This bracket holds the gearmotor that drives a measuring machine's carriage along a rack, and it mounts on the flat upright side of a roller block, where two 9 mm through holes for M8 screws lie 32 mm apart, one above the other. Measured from the point midway between them, the block's top edge is 75 mm up, the motor's upright axis stands 54 mm out from the block in line with the holes, and the 10 mm wide pinion must run from 105 to 115 mm up, on a shaft that reaches 29 mm above the motor's 42 mm square flange (28 mm pilot, four M3 screws on a 35 mm square). The rack pushes or pulls with up to 570 N square to the block's face, the mesh must be adjustable sideways, and 20 brackets are needed a year.

The pinion has to run above the block's top edge, while the screws sit well below it. That gives an angle: an 8 mm plate over the motor and a 130 mm foot, 103 mm of which bears on the block.

I mill it on its side from 6061-T6, so one set-up cuts the whole profile, including the 8 mm radius inside the corner. The bracket is 42 mm wide, like the motor's flange.

The foot is 20 mm thick. This gives the two M8 threads 2.5 diameters in aluminium and leaves 13 mm beside the motor. When the rack pushes the foot toward the block, the peak force bends it at the block's top edge with 570 N × 35 mm = 20 N·m, which is 7 MPa. When the rack pulls it away, only the screws hold it, and it bends at the upper one with 570 N × 94 mm = 54 N·m. Across the threaded hole that is 24 MPa, about a tenth of the alloy's yield strength.

The threads are in the bracket and the play is in the block's 9 mm holes. The bracket can thus shift 0.5 mm either way to set the mesh. The 28 mm pilot bore is reamed and the holes are made in a jig.

CAD program (CadQuery, mm):

```python
"""X motor bracket.

The origin is on the motor's axis, in the plate's top face: 102 mm above the point midway between the block's two holes, and 54 mm out from the block. x points to the block, z up.
"""

import cadquery as cq

BRACKET_W = 42
BRACKET_T = 8
X_BRACKET_REACH, X_BRACKET_FOOT = 54, (20, 130)
MOTOR_HOLES = 35
MOTOR_SCREW = 3
PILOT_D = 28
BLOCK_DROP = 102
BLOCK_HOLES = 32
BLOCK_SCREW = 8
LEAD_IN = 0.5

reach = X_BRACKET_REACH
foot = X_BRACKET_FOOT
inner = reach - foot[0]

section = [(-BRACKET_W / 2, 0), (reach, 0), (reach, -foot[1]), (inner, -foot[1]), (inner, -BRACKET_T), (-BRACKET_W / 2, -BRACKET_T)]
bracket = (
    cq.Workplane("XZ")
    .polyline(section)
    .close()
    .extrude(BRACKET_W / 2, both=True)
)

# motor seat: pilot bore with a lead-in from below, and four tapped holes
bracket = (
    bracket.copyWorkplane(cq.Workplane("XY"))
    .hole(PILOT_D)
    .edges("%CIRCLE")
    .edges("<Z")
    .chamfer(LEAD_IN)
    .copyWorkplane(cq.Workplane("XY"))
    .rarray(MOTOR_HOLES, MOTOR_HOLES, 2, 2)
    .hole(MOTOR_SCREW)
)

bracket = bracket.edges(cq.selectors.NearestToPointSelector((inner, 0, -BRACKET_T))).fillet(8)

# tapped holes for the block's screws
bracket = (
    bracket.copyWorkplane(cq.Workplane("YZ", origin=(reach, 0, -BLOCK_DROP)))
    .pushPoints([(0, -BLOCK_HOLES / 2), (0, BLOCK_HOLES / 2)])
    .hole(BLOCK_SCREW)
)

result = bracket
```
